Design the backbone of a tendon-driven finger module. Datum: the plate it stands on, x to the grip, y across, z up.

- Foot: top at z 8, M2 holes at x -9 and 13, y ±21.8, screw heads seated at z 4; peg holes 3.3 mm, 2.5 deep, at x 0, y ±22.6.
- Swing shaft: along x at z 97.5, in flanged bushes 4.5 x 4 mm, seated at x -5.55 and 8.75; up to 325 N each. Between them tendon idlers, 14 mm at x 5.5 and 7.15, 8 mm at x -2 and -3.65.
- About x 3.85: 7 mm spool bushes (y ±6.2, z 55) and 3 mm lever pins (y ±17, z 48).
- Lever springs: 9 mm, along y, at x -0.75 and 8.45, z 71.5; 250 N, in opposed pairs. The levers stop after 6.3 degrees.
- Servo plates: at x -6.25 and 13.95, screws at y ±11.3, z 42 and y 0, z 79.3.
- Collar: at z 95.5, screws at x ±11.2, y ±7.
- Swing sensor's board: lies at z 86.7, screw at x 1.9, y 5, peg hole at x 1.9, y 9.
- Shells: meet it at x ±9, pegs y ±21.8, z 95; inside them stay within y ±24, vents aside.

A knock puts 7.5 N m on the foot joint. 90 yearly.

So many seats facing different ways suit one sintered PA12 piece, with the bearing and pin seats reamed afterwards.

Two flank bands, 18 mm wide and 3 mm thick, form the visible sides. Under the shells they spread into thin wings and then legs of 28.4 x 4 mm, which take the knock. The far pair of screws lies 25.2 mm from the leg's edge, so each carries 7,500 / (2 x 25.2) = 149 N. Windows in the legs hold square nuts for them, which spares the nylon a thread.

Two rails 13.2 mm deep cross the top and carry the swing bushes. Their seats are whole rings that can be reamed in line; 325 N on 4.5 x 3.25 mm is 22 MPa. A 2.5 mm middle wall, cut to 2 mm round the spool bushes, holds these and the lever pins. Above it a trough houses the springs, and opposed springs bear on the two faces of one 2.4 mm rib. Webs tie the trough's roof to the rails.

CAD program (CadQuery, mm):

```python
"""Frame."""

from math import cos, radians, sin
import cadquery as cq

SWING_Z = 97.5
HALF_W, BAND, BAND_IN = 25.5, 9, 22.5
TOP, TOP_HALF, CREASE = 105, 19.5, 100.5
VENT_Z, VENT_W, VENT_COUNT = (34.5, 80.5), 2.5, 16
WING_X, WING_Z, WING_Y, LEG_SPAN, LEG_IN, LEG_TOP = (-16.3, 18.8), (34, 88), 23.8, (-12.2, 16.2), 19.8, 31.6  # the frame under the shells
PEG_Y, PEG_Z = 21.8, 95
FOOT_H = 8
FOOT_SEAT = 4
FRAME_SCREWS, FRAME_PEG_Y, FRAME_SCREW_L = [(x, y) for x in (-9, 13) for y in (-21.8, 21.8)], 22.6, 12
NUT_W, NUT_T, NUT_Z = 4, 1.2, 13.5  # square nut DIN 562 M2; the knock puts 149 N on each of the far pair, 13 MPa under it
TAB_DROP = 7.4
WALL_X, WALL_T, WALL_Z = 3.85, 2.5, (34, 64.5)  # the levers' heads swing over the wall's top
SERVO_NOSE, SERVO_Y, SERVO_Z, LANE = 5.7, 6.2, 55, 4.6
SERVO_X = (WALL_X - SERVO_NOSE, WALL_X + SERVO_NOSE)
SPOOL_GAP = 0.2
SPOOL_W = 2.9
SPOOL_BUSH, SPOOL_FLANGE, SHROUD_R, SHROUD_SLOT = (7, 6, 3), (8, 0.5), (5.7, 6.7), (-0.4, 6.2)
SPOOL_FLOOR = SPOOL_BUSH[2] / 2 - SPOOL_FLANGE[1]  # the bush's flange lies on it, and a tendon's knot has 1.6 of room above it
PLATE_X = SERVO_X[1] + TAB_DROP
PLATE_T = 3
PLATE_SCREWS = [(-11.3, 42), (11.3, 42), (0, 79.3)]
PIVOT_Y = 17
PIVOT_Z = 48
PIVOT_BOSS_D = 6
LEVER_T = 5.2
LEVER_IDLER = (1.3, 23.5)
LEVER_SWING = 6.3
HEAD_FACE = 3.8
LEVER_SPRING_D = 9
SPRING_RIB = 1.2
TROUGH_TOP = 78.2
TROUGH_ROOM = (-5.5, 5)  # floor and roof from the springs' axis; a spring's end and its shim sink as the lever swings
TIE_HALF, BACK_TIE, FRONT_TIE, TIE_LAP = 8, (-5.35, -3.6), (10.4, 13.05), 3.2  # two webs tie the trough's roof to the rails
IDLER_W = 1.6
IDLER_RIM = 0.6
KEEPER_GAP = 0.25
SMALL_R = 3.4
LARGE_R = 6.4
SWING_LANES = (7.15, 5.5, -2, -3.65)
COLLAR_Z = 95.5
OPENING_X = 6.2
RAIL_X, RAIL_Z, SEAT_HALF, LEAD_WINDOW = (-11, 14.5), 82.3, 3.6, ((12.5, 19), (86.5, 91))
COLLAR_SCREWS = [(x, y) for x in (-11.2, 11.2) for y in (-7, 7)]
BLADE_X = (-1.15, 4.65)
SHAFT_D = 3
BUSH_D = 4.5
FLANGE_T = 0.75
LONG_BUSH = 4
BUSH_SEAT = BUSH_D - 0.1
SWING_SHIM, SWING_PLAY = (6, SHAFT_D + 0.1, 0.3), 0.05  # the shim is chosen from none to 0.6 to leave this between the parts on the swing shaft
SWING_FACES = (SWING_LANES[3] - IDLER_W / 2 - SWING_PLAY - SWING_SHIM[2] - FLANGE_T, SWING_LANES[0] + IDLER_W / 2 + SWING_PLAY + FLANGE_T)
PLAY = 0.3
SWING_BOARD_HALF = 10.9
SWING_BOARD_Z = 86.7
SWING_BOARD_HOLES = (5, 9)
SWING_WIRES = (1.9, -7.6)
SIDES = (-1, 1)
FAR = 60
PIVOT_BOSS_HALF = LANE - LEVER_T / 2 - PLAY


def both(half, middle=0):
    return middle - half, middle + half


def slab(x, y, z):
    """A block between two values on each axis."""
    size = [abs(v[1] - v[0]) for v in (x, y, z)]
    return cq.Workplane("XY", origin=(min(x), min(y), min(z))).box(*size, centered=False)


def rod(d, start, end):
    way = cq.Vector(end) - cq.Vector(start)
    return cq.Workplane(cq.Plane(origin=start, normal=way)).circle(d / 2).extrude(way.Length)


def bore(d, mouth, end, lead=0.3):
    """A hole with a lead-in chamfer at its mouth."""
    way = cq.Vector(end) - cq.Vector(mouth)
    cone = cq.Solid.makeCone(d / 2 + lead, d / 2, lead, cq.Vector(mouth), way)
    return rod(d, mouth, end).union(cq.Workplane(obj=cone))


def flanks(points, x):
    """A profile (y, z) and its mirror image, between two values of x."""
    flank = cq.Workplane("YZ", origin=(x[0], 0, 0)).polyline(points).close().extrude(x[1] - x[0])
    return flank.mirror("XZ", union=True)


def vent_comb():
    """The ribbed vent at the +x edge of the +y band."""
    pitch = (VENT_Z[1] - VENT_Z[0]) / VENT_COUNT
    gaps = (
        cq.Workplane("XZ", origin=(BAND + VENT_W / 2, HALF_W, sum(VENT_Z) / 2))
        .rarray(1, pitch, 1, VENT_COUNT)
        .rect(VENT_W, pitch / 2)
        .extrude(HALF_W - BAND_IN)
    )
    return (
        slab((BAND - 1, BAND + VENT_W + 1), (BAND_IN, WING_Y), (VENT_Z[0] - 1, VENT_Z[1] + 1))
        .union(slab((BAND - 1, BAND + VENT_W - PLAY), (BAND_IN, HALF_W - 0.7), (VENT_Z[0] + PLAY, VENT_Z[1] - PLAY)))
        .cut(gaps)
    )


def swung(y, z):
    """Where a point of the +y lever stands in the module at the lever's full swing."""
    a = radians(LEVER_SWING)
    return PIVOT_Y + y * cos(a) - z * sin(a), PIVOT_Z + y * sin(a) + z * cos(a)


def keepers(radius, angles, x):
    """A curved guard on both sides of the swing idlers, nearer to their rims than a tendon is thick."""
    inner = radius + IDLER_RIM + KEEPER_GAP
    plane = cq.Workplane("YZ", origin=(x[0], 0, SWING_Z))
    corners = [(2 * inner * cos(radians(a)), 2 * inner * sin(radians(a))) for a in angles]
    sector = plane.polyline([(0, 0), *corners]).close().extrude(x[1] - x[0])
    ring = plane.circle(inner + 0.85).circle(inner).extrude(x[1] - x[0])
    return ring.intersect(sector).mirror("XZ", union=True)


combs = vent_comb().mirror("YZ", union=True).mirror("XZ", union=True)
(back, front), plate, spring_z = SWING_FACES, PLATE_X - PLATE_T - WALL_X, PIVOT_Z + LEVER_IDLER[1]

# the two flank bands
frame = flanks(
    [(HALF_W, FOOT_H), (HALF_W, CREASE), (TOP_HALF, TOP), (TOP_HALF, RAIL_Z), (BAND_IN, RAIL_Z), (BAND_IN, FOOT_H)],
    both(BAND),
)
# under the shells each band spreads into a wide leg and two wings, which take the grip's moment from the rails to the foot: 0.17 mm a newton at the pad
frame = frame.union(flanks(
    [(WING_Y, FOOT_H), (WING_Y, WING_Z[0]), (BAND_IN, WING_Z[0]), (BAND_IN, LEG_TOP + 1), (LEG_IN, LEG_TOP - 2.6), (LEG_IN, FOOT_H)],
    LEG_SPAN,
))
wings = (
    cq.Workplane("XZ", origin=(0, WING_Y, 0))
    .polyline([(x, LEG_TOP) for x in LEG_SPAN] + [(WING_X[1], z) for z in WING_Z] + [(WING_X[0], z) for z in WING_Z[::-1]])
    .close()
    .pushPoints([(t * (BAND + VENT_W / 2), sum(VENT_Z) / 2) for t in SIDES])
    .rect(VENT_W, VENT_Z[1] - VENT_Z[0])
    .extrude(WING_Y - BAND_IN)
    .mirror("XZ", union=True)
)
frame = frame.union(wings)
# two deep rails carry the swing bushes: 22 MPa with the servos stalled, 8 at the rated grip
frame = (
    frame.union(slab(RAIL_X, both(BAND_IN), (RAIL_Z, PEG_Z - 2.3)))
    .union(slab(RAIL_X, both(TOP_HALF), (RAIL_Z, COLLAR_Z)))
    .cut(slab((-OPENING_X, front), both(TOP_HALF), (RAIL_Z, TOP)))
)
# their seats are whole rings, reamed in line
for s, x in zip(SIDES, SWING_FACES):
    seat = (
        cq.Workplane("YZ", origin=(x, 0, SWING_Z - 3))
        .slot2D(6 + 2 * SEAT_HALF, 2 * SEAT_HALF, 90)
        .extrude(s * (LONG_BUSH - FLANGE_T))
    )
    frame = frame.union(seat).cut(bore(BUSH_SEAT, (x, 0, SWING_Z), (s * FAR, 0, SWING_Z)))
frame = frame.union(keepers(LARGE_R, (-50, -15), (BLADE_X[1] + 0.1, front)))
frame = frame.union(keepers(SMALL_R, (-40, -5), (-OPENING_X, BLADE_X[0] - 0.2)))
for x, y in COLLAR_SCREWS:
    frame = frame.union(rod(4.8, (x, y, RAIL_Z + 4), (x, y, COLLAR_Z)))
    frame = frame.cut(bore(1.6, (x, y, COLLAR_Z), (x, y, COLLAR_Z - 7)))

# middle wall, and on it the shrouds of the spools and the trough of the lever springs, whose ends stop the levers
frame = frame.union(slab(both(WALL_T / 2, WALL_X), both(BAND_IN), WALL_Z))
low, high = (swung(LEVER_IDLER[0] - HEAD_FACE, z - PIVOT_Z) for z in (WALL_Z[1], TROUGH_TOP))
shroud_x = both(SERVO_NOSE - 0.25, WALL_X)
shrouds = slab(shroud_x, both(low[0]), (SERVO_Z, WALL_Z[1]))
for s in SIDES:
    shrouds = shrouds.union(rod(2 * SHROUD_R[1], *[(x, s * SERVO_Y, SERVO_Z) for x in shroud_x]))
trough = (
    cq.Workplane("YZ", origin=(WALL_X, 0, 0))
    .polyline([low, high, (-high[0], high[1]), (-low[0], low[1])])
    .close()
    .extrude(LANE + LEVER_SPRING_D / 2 + 0.1, both=True)
)
frame = frame.union(shrouds).union(trough)
for y, z in PLATE_SCREWS:
    frame = frame.union(rod(4.8, (WALL_X - plate, y, z), (WALL_X + plate, y, z)))
# the trough's roof hangs on both rails, so the rib between the springs is held at top and bottom
(outer, inner), roof, lap = BACK_TIE, TROUGH_TOP - 1, RAIL_Z + TIE_LAP
back_tie = (
    cq.Workplane("XZ")
    .polyline([(outer, roof), (inner, roof), (inner, lap), (-OPENING_X, lap), (-OPENING_X, RAIL_Z), (outer, RAIL_Z - OPENING_X - outer)])
    .close()
    .extrude(TIE_HALF, both=True)
)
frame = frame.union(back_tie).union(slab(FRONT_TIE, both(TIE_HALF), (roof, RAIL_Z)))
# pedestal of the swing board, with its peg
screw, peg = SWING_BOARD_HOLES
frame = (
    frame.union(slab((0, 4.2), (-3, SWING_BOARD_HALF - 0.9), (TROUGH_TOP - 1, SWING_BOARD_Z)))
    .union(rod(1.6, (SWING_WIRES[0], peg, SWING_BOARD_Z), (SWING_WIRES[0], peg, SWING_BOARD_Z + 1)))
    .cut(bore(1.3, (SWING_WIRES[0], screw, SWING_BOARD_Z), (SWING_WIRES[0], screw, SWING_BOARD_Z - 6.5)))
)

for s in SIDES:
    frame = frame.union(rod(3, (0, s * FRAME_PEG_Y, FOOT_H), (0, s * FRAME_PEG_Y, FOOT_H - 2)))
    frame = frame.cut(slab((front, FAR), [s * y for y in LEAD_WINDOW[0]], LEAD_WINDOW[1]))
    # this boss and the servo plate's hub keep each lever in its place along its pin
    frame = frame.union(rod(PIVOT_BOSS_D, *[(x, s * PIVOT_Y, PIVOT_Z) for x in both(PIVOT_BOSS_HALF, WALL_X)]))
    frame = frame.cut(rod(SHAFT_D, (-FAR, s * PIVOT_Y, PIVOT_Z), (FAR, s * PIVOT_Y, PIVOT_Z)))
    frame = frame.cut(rod(SPOOL_BUSH[0] - 0.1, (-FAR, s * SERVO_Y, SERVO_Z), (FAR, s * SERVO_Y, SERVO_Z)))
    frame = frame.cut(slab(
        both(LANE + LEVER_SPRING_D / 2 + 0.5, WALL_X),
        (s * SPRING_RIB, s * low[0]),
        [spring_z + z for z in TROUGH_ROOM],
    ))
    for t in SIDES:
        frame = frame.cut(bore(2.8, (t * BAND, s * PEG_Y, PEG_Z), (t * (BAND - 3), s * PEG_Y, PEG_Z)))
        # a spool's room, and the slot by which its tendon leaves
        floor, mouth = WALL_X + t * SPOOL_FLOOR, WALL_X + t * (SERVO_NOSE - 0.25)
        frame = frame.cut(rod(2 * SHROUD_R[0], (mouth, s * SERVO_Y, SERVO_Z), (floor, s * SERVO_Y, SERVO_Z)))
        frame = frame.cut(slab(
            (mouth, WALL_X + t * (SERVO_NOSE - SPOOL_GAP - SPOOL_W)),
            (s * SERVO_Y, s * PIVOT_Y),
            [SERVO_Z + z for z in SHROUD_SLOT],
        ))
for t in SIDES:
    for y, z in PLATE_SCREWS:
        frame = frame.cut(bore(1.6, (WALL_X + t * plate, y, z), (WALL_X + t * (plate - 6), y, z)))
# a window in the leg holds each nut against turning
for x, y in FRAME_SCREWS:
    frame = frame.cut(rod(2.3, (x, y, FOOT_H), (x, y, FOOT_SEAT + FRAME_SCREW_L + 1.5)))
    frame = frame.cut(slab(both(NUT_W / 2 + 0.15, x), both(NUT_W / 2, y), (NUT_Z, NUT_Z + NUT_T + PLAY)))
frame = frame.union(combs)

result = frame
```
